Round the power button of a cleaning robot runs a narrow collar. It guides the button and glows to show the robot's status.

In mm, z from the pane:

- The panel it sits in lies from z 73 to 75. The opening is five-sided, with corners (±12.5, -8.3), (±15.5, 0.5) and (0, 9.5) about its centre, rounded at 5, 5 and 10, plus 0.05 of play.
- The button's stem is that outline drawn in by 1.6 at its foot, z 71.9. It narrows upward by 0.6° a side, and its top is at z 75.3. It moves down by 1.
- A shoulder on the button, as large as the panel's opening, is pushed up against this part by a 5 N switch.
- Status lights sit on a board at z 66.2, below and around the button.

The collar must not fall out upward, and must withstand glass cleaner. 50,000 are needed a year.

Guiding and lighting can be one piece if it is translucent, so I mould it in milky polycarbonate. Its resistance to glass cleaner is still to be tested.

A collar 1.4 mm wide rises through the panel to z 75.1, just proud of the surface. That leaves 0.23 mm round the button's stem: enough to slide, and little enough to keep it centred.

Below the panel the part widens into a flange 1.1 mm thick, which reaches 1.2 mm beyond the collar. The flange keeps the collar from coming out upward and gives the button's shoulder its stop. It also reaches past that shoulder, so light from the board can enter it and run up to the visible edge. The flange's upper face is glued to the panel, or a finger on the collar would push it in with the button.

The bore has a slight draft. The mould's gate is on the flange, where the panel hides its mark.

The part in build123d (millimetres):

```python
"""Button rim. Guides the button, and carries the status light up round it. z = 0 is the pane; the opening's centre is at x = 0, y = 52.5."""

import math
from build123d import *

DRAFT = 0.6  # degrees, on the bore
PANEL_Z = 73
BUTTON_Y = 52.5
RIM_W = 1.4
RIM_TOP = 75.1
BUTTON_CORNERS = [(-12.5, -8.3), (12.5, -8.3), (15.5, 0.5), (0, 9.5), (-15.5, 0.5)]
FLANGE_T = 1.1


def raise_from(sketch, z0, z1, draft=DRAFT, mode=Mode.ADD):
    """Extrudes a plan from z0, narrowing toward z1."""
    faces = [Pos(0, 0, z0) * (face if face.normal_at().Z * (z1 - z0) > 0 else -face) for face in sketch.faces()]
    return extrude(faces, abs(z1 - z0), taper=draft, mode=mode)


def drafted(plan, grow, z0, z1, draft=DRAFT, mode=Mode.ADD):
    """The same for a plan that is a function of its own offset."""
    lean = abs(z1 - z0) * math.tan(math.radians(draft))
    return loft([Pos(0, 0, z0) * plan(grow), Pos(0, 0, z1) * plan(grow - lean)], ruled=True, mode=mode)


def button_plan(grow=0.0):
    with BuildSketch() as plan:
        with Locations((0, BUTTON_Y)):
            Polygon(*BUTTON_CORNERS, align=None)
        fillet(plan.vertices().sort_by(Axis.Y)[-1], 10)
        fillet(plan.vertices().group_by(Axis.Y)[0] + plan.vertices().group_by(Axis.Y)[1], 5)
        if grow:
            offset(amount=grow)
    return plan.sketch


with BuildPart() as rim:
    raise_from(button_plan(1.2), PANEL_Z - FLANGE_T, PANEL_Z, 0)
    raise_from(button_plan(), PANEL_Z, RIM_TOP, 0)
    drafted(button_plan, 0.03 - RIM_W, PANEL_Z - FLANGE_T, RIM_TOP, mode=Mode.SUBTRACT)

result = rim.part
```
